Inside a robot's upper arm, a partition must carry the cables and close off the motors. In mm from the shoulder axis (forward, up), with the elbow axis at (0, 310), it has M4 supports at (24, 128), (2, 214), (−59, 142) and (−64, 185) and an M3 earth screw at (17.5, 154). The first two supports stand on a narrow rib, which bears the partition from (42, 82) to (2, 234). Two motor ends, 44 mm wide at (−15, 104) and 36 mm at (−28, 189), stand 6.5 mm past the supports' plane and need room for their plugs. Bushes of 52 mm at the shoulder axis and 29 mm at the elbow axis snap into it. M3 parts go on from outside only: cover pillars at (−45, 84), (8.5, 166), (31.5, 70) and (−14, 260.5), three cable and hose brackets, held at (29, 108) and (29, 118), at (−19, 217) and (−19, 227), and at (3.5, 196.5) and (13.5, 196.5), and an earth wire at (−54, 108). The cover's inner wall runs 53 mm round the shoulder axis and 20 mm round the elbow axis. Cables push the elbow end with 20 N; 400 a year.

This is a flat part full of holes, so I cut it by laser from DC01 steel.

- **Thickness:** the elbow end stands 96 mm beyond its last support, on a neck 39 mm wide. At 3 mm thick, 20 N bends it by about 0.3 mm, as the rib keeps it from tilting at that support. At 1.5 mm it would be eight times as much.
- **Outline:** it follows the cover's inner wall with 0.4 mm of play. Round the elbow bush that leaves a ring 5 mm wide.
- **Window:** one long opening clears both motor ends and leaves room for their plugs, so the motors can be unplugged with the plate in place.
- **Fixings:** four 4.5 mm holes for the supports and one of 3.4 mm for the earth screw.
- **Studs:** eleven 3 mm holes take pressed-in studs for the pillars, brackets and earth wire. Nuts then go on from outside, with no reach behind the plate.

The part in build123d (millimetres):

```python
"""Cable plate: x forward and z up from the shoulder axis; the supports' plane is y = -50.5, and the outside looks toward -y."""

from math import acos, atan2, cos, hypot, pi, sin
from types import SimpleNamespace as Sizes
from build123d import *

UPPER_ARM = 310
WALL = 2.5
CLEAR = {2.5: 2.9, 3: 3.4, 4: 4.5, 5: 5.5, 8: 9}
BRACKET = Sizes(width=20, foot=22, height=26, screws=[(-5, -16), (5, -16)], slot=(7, 2.5, 11), notch=(3, 5, 21))
ARM = Sizes(inner=37, floor=45, outer=72, rim=10, plate=-50.5, plate_thickness=3, cover=-88.5, post=80, post_seat=35.5, post_pad=12, spacer=30, gate_flat=58.5, motor_angles={"J2": 98.2, "J3": 257})
ARM_WEB_SCREWS = [(24, 128), (2, 214)]
ARM_POSTS = [(-59, 142), (-64, 185)]
CABLE_COVER_OUTLINE = [(0, 0, 55.5), (82.5, 245, -60), (0, UPPER_ARM, 22.5), (-36.5, 245, -14), (-66, 208, 12)]
CABLE_COVER_SCREWS = [(-45, 84), (8.5, 166), (31.5, 70), (-14, 260.5)]
CABLE_WINDOW = [(-36, 72, 5), (14, 79, 5), (6, 136, 5), (-2, 150, 5), (-2, 212, 5), (-52, 212, 5), (-51, 140, 5)]
ARM_TIES, ARM_UNIONS = [(13, 113), (-3, 222)], (8.5, 180.5)
ARM_EARTH, PLATE_EARTH = (17.5, 154), (-54, 108)
BUSHES = {"J2": Sizes(bore=46, outside=52), "J3": Sizes(bore=25, outside=29)}
PLANES = {"x": (Plane.YZ, 1), "y": (Plane.XZ, -1), "z": (Plane.XY, 1)}


def plane(axis, at):
    """The sketch plane across an axis: (y, z) across x, (x, z) across y, (x, y) across z."""
    flat, sign = PLANES[axis]
    return flat.offset(sign * at)


def corners(points):
    """Wheels for a polygon of (u, v, corner radius), taken anticlockwise."""
    if sum(a[0] * b[1] - b[0] * a[1] for a, b in zip(points, points[1:] + points[:1])) < 0:
        points = points[::-1]
    wheels = []
    for before, (u, v, r), after in zip(points[-1:] + points[:-1], points, points[1:] + points[:1]):
        back, on = (Vector(p[0] - u, p[1] - v).normalized() for p in (before, after))
        centre = Vector(u, v) + (back + on).normalized() * (r / sin(acos(back.dot(on)) / 2))
        wheels.append((centre.X, centre.Y, r if on.cross(back).Z > 0 else -r))
    return wheels


def tangent_normal(a, b):
    """The way, in radians, in which the line from one wheel to the next looks outward."""
    return atan2(b[1] - a[1], b[0] - a[0]) - acos((a[2] - b[2]) / hypot(b[0] - a[0], b[1] - a[1]))


def outline(wheels, grow=0):
    """The sketch inside a line that runs anticlockwise round the wheels."""
    wheels = [(u, v, r + grow) for u, v, r in wheels]
    with BuildSketch(mode=Mode.PRIVATE) as sketch:
        if len(wheels) == 1:
            with Locations(wheels[0][:2]):
                Circle(wheels[0][2])
        else:
            pairs = list(zip(wheels, wheels[1:] + wheels[:1]))
            normals = [tangent_normal(a, b) for a, b in pairs]
            rim = lambda wheel, angle: (wheel[0] + wheel[2] * cos(angle), wheel[1] + wheel[2] * sin(angle))
            with BuildLine():
                for k, (a, b) in enumerate(pairs):
                    sweep = (normals[k] - normals[k - 1]) % (2 * pi) - (2 * pi if a[2] < 0 else 0)
                    if a[2]:
                        ThreePointArc(*(rim(a, normals[k - 1] + sweep * part) for part in (0, 0.5, 1)))
                    Line(rim(a, normals[k]), rim(b, normals[k]))
            make_face()
    return sketch.sketch


def prism(wheels, axis, start, end, grow=0, mode=Mode.ADD):
    way = Vector(*(axis == name for name in "xyz")) * (1 if end > start else -1)
    extrude(plane(axis, start) * outline(wheels, grow), abs(end - start), dir=way, mode=mode)


def pocket(wheels, axis, start, end, grow=0):
    prism(wheels, axis, start, end, grow, Mode.SUBTRACT)


def rods(spots, diameter, axis, start, end, mode=Mode.ADD):
    flat, sign = PLANES[axis]
    low = plane(axis, start if (end - start) * sign > 0 else end)
    add([Solid.make_cylinder(diameter / 2, abs(end - start), Plane(low.from_local_coords(tuple(spot)), flat.x_dir, flat.z_dir)) for spot in spots], mode=mode)


def holes(spots, diameter, axis, start, end):
    rods(spots, diameter, axis, start, end, Mode.SUBTRACT)


ORIGIN = (0, 0)
ARM_AXES = {"J2": ORIGIN, "J3": (0, UPPER_ARM)}


def tie_screws(tie, side):
    """The screws of a harness bracket whose tongue stands at tie, with its foot toward side along x."""
    return [(tie[0] - side * v, tie[1] + u) for u, v in BRACKET.screws]


ARM_STUDS = [*CABLE_COVER_SCREWS, *tie_screws(ARM_TIES[0], 1), *tie_screws(ARM_TIES[1], -1), *((ARM_UNIONS[0] + u, ARM_UNIONS[1] - v) for u, v in BRACKET.screws), PLATE_EARTH]

span = ("y", ARM.plate, ARM.plate - ARM.plate_thickness)
with BuildPart() as plate:
    prism(CABLE_COVER_OUTLINE, *span, grow=-WALL - 0.4)
    pocket(corners(CABLE_WINDOW), *span)
    for joint, centre in ARM_AXES.items():
        holes([centre], BUSHES[joint].outside, *span)
    holes(ARM_WEB_SCREWS + ARM_POSTS, CLEAR[4], *span)
    holes([ARM_EARTH], CLEAR[3], *span)
    holes(ARM_STUDS, 3, *span)

result = plate.part
```
